This floor separates a harvester head's saw from the knives above it. Datum: middle of the stem bed, x right, y rear.

- Knife pins of 40 mm at (±215, 55), each loading the floor sideways with 59 kN; two M10 keeper screws per pin at (±186, 33) and (±186, 77).
- Saw housing at (−490, −150): 90 mm spigot, six M8 on 110 mm, 15 mm of screw below its flange.
- A curved fixed knife, outer radius 340 about (0, −330), joins the front edge over ±25°.
- Saw box walls below turn at (−652, −152) and (−652, −77); the frame's rear face is y = 358, its sides x = ±320.
- Saw cylinder hoses need clear circles of 56 mm at (−234, 196) and 76 mm at (−380, 63).
- M18 × 1 sensor at (199, 216).
- Chips and snow must not pack above it.
- Yearly need: 300.

One plate holds both knife pivots and the saw, so their positions depend on a single piece. It is laser-cut S355, about 970 × 620 mm, with a nose to the left that carries the saw housing over its box.

The thickness is 15 mm. The M8 screws then find 15 mm of thread, nearly two diameters, and a knife pin presses on its hole with 59,000 / (40 × 15) = 98 MPa.

The pin holes are bored after welding, in line with the deck above, because heat pulls the plate. The housing's hole has 0.4 mm of play on the spigot. The front edge is cut to the fixed knife's 340 mm radius, so the knife sits against it along its whole arc.

A 170 × 120 mm window behind the stem lets chips and snow fall through. The hose holes are round and only as wide as the hoses need. The nose's two leftmost corners have a 20 mm radius.

The part in OpenSCAD (millimetres):

```openscad
/* Saw deck. */

$fn = 180;

SIDES = [-1, 1];  // to either side of a middle
SAW_DECK_T = 15;
BACK_Y = 350;
BACK_T = 8;
REAR_Y = BACK_Y + BACK_T;
FRAME_X = 320;
BUTT_R = 330;
BUTT_T = 10;
BUTT_ARC = 25;
FIT = 0.2;  // play all round the saw housing's spigot
SMALL_PIN = 40;
KEEPER_W = 32;
KEEPER_PITCH = 44;
KEEPER_BITE = 7;
EYE_NECK = 30;
LOWER_PIVOT = [215, 55];
SAW_AT = [-490, -150];
SAW_HOME = 28;
SAW_SPIGOT = 90;
SAW_PCD = 110;
SAW_LEVER = 125;
SAW_LEVER_ANGLE = 140;
SAW_POST_ANGLE = 40;
SAW_PORT_HOLES = [[-2, 56], [1.5, 76]];  // in the deck, as wide as the cylinder's ports swing: angle off its line at home, diameter
HOME_SENSOR_AT = [199, 216];
SAW_BOX = [[-652, -152], [-652, -77]];
SAW_RAM_STROKE = 185;
SAW_RAM_CLOSED = 362;
RAM_BASE = 12;
RAM_PISTON = 28;
M8 = 8;
M10 = 10;
M18 = 18;
HOUSING_SCREWS = 6;
SAW_DECK_LEFT = [[-392, -138, 80], [-422, -266, 15]];
NOSE_TIP = [-538, -266];
BOX_CORNER = 20;
SAW_DECK_REAR = [[-FRAME_X, 255], [-FRAME_X, REAR_Y], [FRAME_X, REAR_Y], [FRAME_X, 25, 40], [250, -38, 50]];
CHIP_WINDOW = [170, 120];
CHIP_WINDOW_R = 30;
CHIP_WINDOW_AT = [25, 255];

function polar(radius, angle, about = [0, 0]) = about + radius * [cos(angle), sin(angle)];

function xy(p) = [p.x, p.y];

function unit(v) = v / norm(v);

// The arc of radius r in corner p, on the way from a to b.
function corner_arc(a, p, b, r) =
    let (u = unit(a - p),
         v = unit(b - p),
         half = acos(u * v) / 2,
         centre = p + unit(u + v) * r / sin(half),
         from = p + u * r / tan(half) - centre,
         start = atan2(from.y, from.x),
         sweep = sign(cross(v, u)) * (180 - 2 * half),
         steps = ceil(abs(sweep) * $fn / 360))
    [for (i = [0 : steps]) polar(r, start + sweep * i / steps, centre)];

// An outline through corners [x, y] or [x, y, radius].
module outline(points) {
    n = len(points);
    polygon([
        for (i = [0 : n - 1])
            let (p = points[i])
            each len(p) > 2
                ? corner_arc(xy(points[(i + n - 1) % n]), xy(p), xy(points[(i + 1) % n]), p[2])
                : [p]
    ]);
}

// The children and their mirror images across x = 0.
module both() {
    children();
    mirror([1, 0]) children();
}

module bore(d, at) {
    translate(at) circle(d = d);
}

module window(size, radius, at) {
    translate(at)
        offset(r = radius)
            square(size - 2 * [radius, radius], center = true);
}

module keeper_screws(about, angle) {
    middle = polar(SMALL_PIN / 2 - KEEPER_BITE + KEEPER_W / 2, angle, about);
    for (s = SIDES)
        bore(M10, polar(KEEPER_PITCH / 2, angle + 90 * s, middle));
}

SAW_ANCHOR = polar(SAW_RAM_CLOSED + SAW_RAM_STROKE, SAW_POST_ANGLE,
                   polar(SAW_LEVER, SAW_HOME + SAW_LEVER_ANGLE, SAW_AT));

PORT_PLACES = [EYE_NECK + RAM_BASE + 10, EYE_NECK + RAM_BASE + RAM_PISTON + SAW_RAM_STROKE - 6];

seat = [for (a = [90 - BUTT_ARC : 90 + BUTT_ARC]) polar(BUTT_R + BUTT_T, a, [0, -BUTT_R])];

linear_extrude(SAW_DECK_T)
    difference() {
        outline(concat(SAW_DECK_LEFT, [NOSE_TIP],
                       [for (p = SAW_BOX) [p.x, p.y, BOX_CORNER]],
                       SAW_DECK_REAR, seat));
        both() {
            bore(SMALL_PIN, LOWER_PIVOT);
            keeper_screws(LOWER_PIVOT, 180);
        }
        bore(SAW_SPIGOT + 2 * FIT, SAW_AT);
        for (k = [0 : HOUSING_SCREWS - 1])
            bore(M8, polar(SAW_PCD / 2, 360 * k / HOUSING_SCREWS, SAW_AT));
        bore(M18, HOME_SENSOR_AT);
        for (i = [0, 1])
            bore(SAW_PORT_HOLES[i][1],
                 polar(-PORT_PLACES[i], SAW_POST_ANGLE + SAW_PORT_HOLES[i][0], SAW_ANCHOR));
        window(CHIP_WINDOW, CHIP_WINDOW_R, CHIP_WINDOW_AT);  // lets snow and chips out
    }
```
